The drone's lifted-out battery needs side walls, made as two like halves that face each other. Datum: the middle of the pack's underside, x across. Thirteen pouch cells fill 156 × 122 mm and need about 6.4 mm of foam at each x end. A plastic base and a top collar, 198.5 mm apart from floor to ledge, take the walls in recesses of 171.7 × 135.7 mm. M3 screws enter from outside at x ±70, z 14 and 190, on both long sides. An insulating strip 13.6 mm wide fills the joint between the halves at x 0. A bracket inside brings up to 12 W from the pack's switch to the two x walls, on M3 screws at y -15 and 0, z 161. The switch lies 36.5 mm from the middle, toward -x. The walls carry the 6.7 kg pack when it is lifted by its top. Spray reaches them; the cells' tabs and the circuit board above them are potted. 6,000 a year.

Heat decides the material. Plastic walls would keep the switch's 12 W inside, while 5052 aluminium spreads them over both halves and lets them go to the air: about 8 W from the half nearer the switch, and 4 W from the other. The pack's weight is only 66 N, so 1.2 mm sheet is ample.

Each half is a U with two bends of 6 mm inside radius, laser cut flat, bent and anodised. It ends 7 mm short of the middle, which leaves 14 mm for the strip.

Each long side has 36 holes of 5 mm, cut in the same pass as the outline, to let air to the cells. They keep clear of base and collar. At the four screws, 4.2 mm holes take pressed-in M3 nuts, as the sheet is too thin for threads. The bracket's screws sit off centre, so the end wall has three holes, at y -15, 0 and 15. The same piece then fits either side.

CAD program (CadQuery, mm):

```python
"""Battery shell."""

import cadquery as cq

WALL = 2.5
CLEAR = {3: 3.4, 4: 4.5, 5: 5.5, 6: 6.6}
CLINCH_HOLE = 4.2  # for an M3 self-clinching nut
FRAME_Z, BEAM_H = 361, 80
SEAL_SET = 0.5
DECK_T = 1.5
DECK_H = SEAL_SET + DECK_T
FOAM_SET = 1
GUIDE_LEDGE = DECK_H + FOAM_SET
BATTERY_Z = 243
BATTERY_W = 176
BATTERY_D = 140
SHELL_T, SHELL_R, SHELL_IN, SHELL_GAP = 1.2, 6, 2.4, 14
VENT_D, VENT_PITCH, VENT_Z, VENT_ROWS = 5, 13, 34, 10
VENT_COLUMNS = [(23, 2), (36, 0), (57, 0), (70, 2)]  # x, first row
COLLAR_Z = FRAME_Z + BEAM_H + GUIDE_LEDGE - BATTERY_Z
SHELL_SCREW_X, SHELL_SCREW_ZS = 70, (14, 190)
BRIDGE_SCREW_YS, BRIDGE_SCREW_Z = (-15, 0), 161

SHELL_X, SHELL_Y, SHELL_H = BATTERY_W / 2 - SHELL_IN, BATTERY_D / 2 - SHELL_IN, COLLAR_Z - WALL
SHELL_VENTS = [(x, VENT_Z + VENT_PITCH * row) for x, first in VENT_COLUMNS for row in range(first, VENT_ROWS)]


def half_block(x, y, r):
    """A block from the gap out to x, with its two outer corners rounded."""
    return (
        cq.Workplane("XY", origin=(SHELL_GAP / 2, 0, WALL))
        .box(x - SHELL_GAP / 2, 2 * y, SHELL_H, centered=(False, True, False))
        .edges("|Z and >X")
        .fillet(r)
    )


def make_battery_shell():
    shell = half_block(SHELL_X, SHELL_Y, SHELL_R + SHELL_T).cut(
        half_block(SHELL_X - SHELL_T, SHELL_Y - SHELL_T, SHELL_R)
    )
    vents = cq.Workplane("XZ").pushPoints(SHELL_VENTS).circle(VENT_D / 2).extrude(BATTERY_D, both=True)
    screws = (
        cq.Workplane("XZ")
        .pushPoints([(SHELL_SCREW_X, z) for z in SHELL_SCREW_ZS])
        .circle(CLINCH_HOLE / 2)
        .extrude(BATTERY_D, both=True)
    )
    bridge_screws = (
        cq.Workplane("YZ", origin=(SHELL_X, 0, 0))
        .pushPoints([(y, BRIDGE_SCREW_Z) for y in (*BRIDGE_SCREW_YS, -BRIDGE_SCREW_YS[0])])  # it fits either side
        .circle(CLEAR[3] / 2)
        .extrude(-SHELL_T)
    )
    return shell.cut(vents).cut(screws).cut(bridge_screws)


result = make_battery_shell()
```
